The first reduction in a small servo needs a wheel that turns 4.875 times slower than the motor. It runs greased; 20,000 a year are wanted.

Heights are above the deck's floor, from the wheel's own axis.

- Motor pinion: 8 teeth, module 0.3, shift +0.55, tip 3.24 mm, 6.95 mm away, from -0.2 to 1.2. It runs at up to 44,000 rpm and gives 3.6 mN m at stall.
- A boss 3.6 mm across and 2.0 mm high stands on the axis. The gear runs on its top.
- The wheel drives a steel pinion whose foot is at 2.0. That end is a 0.9 mm long stub of nine module 0.3 teeth, shift +0.5, turned down to 2.6 mm.
- Another wheel passes overhead at 3.2.
- A hood overhangs the motor side at 1.4, beyond 5.2 mm from the axis. The wheel must therefore go down 0.85 mm off its axis, then slide across.
- A shaft 3.8 mm across stands 7.95 mm away, opposite the motor. It is fitted after the wheel, so it is not in the way of the slide.

The ratio and the eight-tooth pinion call for 39 teeth. With the usual tip diameter of 12.3 mm the wheel would hit the neighbouring shaft: 6.15 + 1.9 = 8.05 mm, with 7.95 mm available. A profile shift of -0.87 brings the tip to 11.75 mm and leaves 0.17 mm.

The tooth force is only 3.6 / 1.18 = 3 N, so free-cutting brass C360 is enough, with a 0.9 mm face.

The teeth must be low, beside the motor pinion, but the stub starts at the top of the boss. So the wheel is dished: the rim runs at 0.2 to 1.1, and a 0.9 mm web sits 1.8 mm higher, 0.3 mm below the wheel overhead. The dish is 5.8 mm inside. That leaves 1.1 mm round the boss, more than the 0.85 mm sideways move.

The blank is turned, then a nine-spaced hole is broached 0.02 mm tight on the stub. The teeth are hobbed on that hole, so they run true to it.

The model, in CadQuery:

```python
"""First wheel. Dished over the boss on its axis.

z = 0 is the rim's underside, 0.2 mm above the deck's floor; the Z_ levels count from the servo's base.
"""

import math
import cadquery as cq


class Teeth:
    def __init__(self, module, count, shift, tip):
        self.module, self.count, self.shift, self.tip = module, count, shift, tip


class Pinion:
    def __init__(self, teeth, seat, hub):
        self.teeth, self.seat, self.hub = teeth, seat, hub


FLOAT = 0.1
WHEEL_1 = Teeth(0.3, 39, -0.87, 11.75)
PINION_1 = Teeth(0.3, 9, 0.5, 3.5)
PRESSURE_ANGLE, DEDENDUM, HOB_RADIUS, BACKLASH, TOOTH_EDGE = 20, 1.25, 0.38, 0.03, 0.1
FACE_1 = 0.9
SMALL_SEAT = 2.6
SEAT_PRESS = 0.02
FLANK_PRESS = 0.01
DISH_D, DISH_WALL, DISH_H = 5.8, 0.8, 1.8
FIRST_PINION = Pinion(PINION_1, SMALL_SEAT, FACE_1)


def polar(radius, angle):
    return radius * math.cos(angle), radius * math.sin(angle)


def root_diameter(teeth):
    return teeth.module * (teeth.count + 2 * teeth.shift - 2 * DEDENDUM)


def broach_pilot(pinion):
    return round(root_diameter(pinion.teeth) + FLOAT, 2)


def tooth_outline(teeth, thinning=BACKLASH / 2):
    """Teeth as the hob leaves them, a little past the blank's rim: involute flanks on trochoid roots."""
    m, alpha, pitch = teeth.module, math.radians(PRESSURE_ANGLE), 2 * math.pi / teeth.count
    rolling, corner, tip = m * teeth.count / 2, m * HOB_RADIUS, teeth.tip / 2 + m / 20
    depth = m * (DEDENDUM - teeth.shift) - corner
    land = math.pi * m / 4 + thinning / 2 - (m * DEDENDUM - corner) * math.tan(alpha) - corner / math.cos(alpha)

    def root(slope):
        along = depth / math.tan(slope)
        x, y = along + corner * math.cos(slope), rolling - depth - corner * math.sin(slope)
        return math.hypot(x, y), pitch / 2 - math.atan2(x, y) - (land - along) / rolling

    def involute(radius):
        at = math.acos(rolling * math.cos(alpha) / radius)
        thick = math.pi / 2 + 2 * teeth.shift * math.tan(alpha) - thinning / m
        return radius, thick / teeth.count + math.tan(alpha) - alpha - math.tan(at) + at

    flank = [root(math.radians(slope)) for slope in (90, 70, 52, 38, 28, PRESSURE_ANGLE)]
    (floor, foot), form = flank[0], flank[-1][0]
    flank += [involute(form + (tip - form) * k / 5) for k in range(1, 6)]
    crest = flank[-1][1]
    outline = cq.Workplane("XY").moveTo(*polar(floor, -foot))
    for k in range(teeth.count):
        c = k * pitch
        outline = (
            outline.spline([polar(r, c - half) for r, half in flank[1:]], includeCurrent=True)
            .lineTo(*polar(tip, c + crest))
            .spline([polar(r, c + half) for r, half in flank[-2::-1]], includeCurrent=True)
        )
        if k < teeth.count - 1:
            outline = outline.lineTo(*polar(floor, c + pitch - foot))
    return outline.close()


def splined_hole(pinion, depth):
    """The broached hole of the wheel that sits on this pinion."""
    return (
        tooth_outline(pinion.teeth, BACKLASH / 2 + FLANK_PRESS)
        .extrude(depth)
        .intersect(cq.Workplane("XY").circle((pinion.seat - SEAT_PRESS) / 2).extrude(depth))
        .union(cq.Workplane("XY").circle(broach_pilot(pinion) / 2).extrude(depth))
    )


def toothed_rim(teeth, z0, z1):
    """The outside of a turned blank between two levels, with the ends of its teeth chamfered: (radius, z)."""
    rim = teeth.tip / 2
    return [(rim - TOOTH_EDGE, z0), (rim, z0 + TOOTH_EDGE), (rim, z1 - TOOTH_EDGE), (rim - TOOTH_EDGE, z1)]


def hobbed(profile, teeth):
    """A blank turned to the profile, and hobbed."""
    blank = cq.Workplane("XZ").polyline(profile).close().revolve(360, (0, 0, 0), (0, 1, 0))
    return blank.intersect(tooth_outline(teeth).extrude(max(z for _, z in profile)))


room, outside, top = DISH_D / 2, DISH_D / 2 + DISH_WALL, DISH_H + FIRST_PINION.hub
wheel = hobbed(
    [(0, DISH_H), (room, DISH_H), (room, 0), *toothed_rim(WHEEL_1, 0, FACE_1), (outside, FACE_1), (outside, top), (0, top)],
    WHEEL_1,
).cut(splined_hole(FIRST_PINION, top))

result = wheel
```
